Two of the three levelling screws in a wafer prealigner stand in tall hollow legs and are turned from below. One design serves both. Distances are downward from the centre of the 6 mm ball that each screw carries at its top.

- The ball must stay on the screw when the instrument is lifted off.
- A brass bush, threaded M6 x 0.5, reaches from 3.5 to 21.5 mm.
- In the bush, at 6.9 mm, is a flat-ended M3 lock screw. It must not damage the thread, and must also end the travel at 1 mm each way.
- Below the bush the leg's bore is 9 mm.
- One leg ends at 103.5 mm, with a space 12 mm across below it. The other ends at 123.5 mm, and is then reached only through a 6 mm hole, 23 mm long.
- Crate load: (4 kg x 147 m/s² + 158 N of springs) / 2 = 370 N along the screw.
- Cleanroom; 120 a year.

Both legs are served by one length: the screw ends 110.5 mm below the ball. In the shorter leg that leaves 7 mm of hexagon standing out for a spanner. In the longer one the end lies 13 mm inside, so a 3 mm key socket is broached into it.

The part is turned from 7 mm hexagon bar in 303 stainless steel, which runs well in brass. The lower 83 mm stays as bar; it is 8.1 mm over its corners and clears the 9 mm bore.

The top is a 90° cup. The ball touches it on a circle 4.2 mm across, inside the 4.6 mm rim, and is bonded there.

A neck of 4.6 mm diameter takes the lock screw off the thread. It is 5 mm long: 3 mm for the screw's width and 1 mm of travel each way, so its shoulders are the end stops. The crate load puts 370 / (π/4 x 4.6²) = 22 MPa on it. The weakest section is the cup's wall where the ball touches, a ring 5.1 mm outside and 4.24 mm inside: 370 / (π/4 x (5.1² - 4.24²)) = 59 MPa. The 90° cup also turns the load outward in full, which stretches the wall with 370 / 2π = 59 N. From the rim down to 3 mm the wall's section is (0.25 + 1.31) / 2 x 1.06 = 0.83 mm², so that adds 71 MPa. Together they make 130 MPa, a little over half of the steel's yield of some 240 MPa.

CAD program (FreeCAD, mm):

```python
"""Long adjuster."""

import FreeCAD as App
import Part
from FreeCAD import Vector
from math import cos, radians, sin, sqrt

UP = Vector(0, 0, -1)
DOWN = Vector(0, 0, 1)

BALL_D = 6
LEG_BELOW_BALL = 9.5
ADJUSTER_D = 6
ADJUSTER_HEX = 7
ADJUSTER_THREAD_END = 26
ADJUSTER_RELIEF_D = 5.2
THREAD_RELIEF = 1.5
CUP_APEX = BALL_D / sqrt(2)
CUP_R = 2.3
KEY_SOCKET = 3
KEY_SOCKET_DEEP = 3.5
LONG_ADJUSTER = 110.5
LEVEL_TRAVEL = 1
LOCK_HEIGHT = -2.6
NECK_D = 4.6  # the lock screw bears here, off the thread, and ends the travel
NECK = [LEG_BELOW_BALL + LOCK_HEIGHT + side * (1.5 + LEVEL_TRAVEL) for side in (-1, 1)]


def hexagon(across_flats, start, end):
    """A hexagonal prism from z = start up to z = end, with a corner on +x."""
    r = across_flats / sqrt(3)
    points = [Vector(r * cos(radians(60 * k)), r * sin(radians(60 * k)), start) for k in range(6)]
    face = Part.Face(Part.makePolygon(points + points[:1]))
    return face.extrude(DOWN * (end - start))


def turned(profile):
    """Revolves corners (radius, z) about the Z axis."""
    points = [Vector(r, 0, z) for r, z in profile]
    face = Part.Face(Part.makePolygon(points + points[:1]))
    return face.revolve(Vector(0, 0, 0), UP, 360)


def drill(z, d, depth):
    return turned([(0, z - depth - 0.3 * d), (d / 2, z - depth), (d / 2, z), (0, z)])


length = LONG_ADJUSTER

r, tip, relief, shoulder = ADJUSTER_D / 2, CUP_APEX - CUP_R, ADJUSTER_RELIEF_D / 2, ADJUSTER_THREAD_END + THREAD_RELIEF
part = turned([
    (0, CUP_APEX), (CUP_R, tip), (2.55, tip), (2.55, 3), (r, 3.5),
    (r, NECK[0]), (NECK_D / 2, NECK[0]), (NECK_D / 2, NECK[1]), (r, NECK[1]),
    (r, ADJUSTER_THREAD_END), (relief, ADJUSTER_THREAD_END), (relief, shoulder), (0, shoulder),
])
part = part.fuse(hexagon(ADJUSTER_HEX, shoulder, length))
part = part.cut(hexagon(KEY_SOCKET, length - KEY_SOCKET_DEEP, length))
part = part.cut(drill(length, KEY_SOCKET + 0.1, KEY_SOCKET_DEEP + 1))

result = part.removeSplitter()
Part.show(result)
```
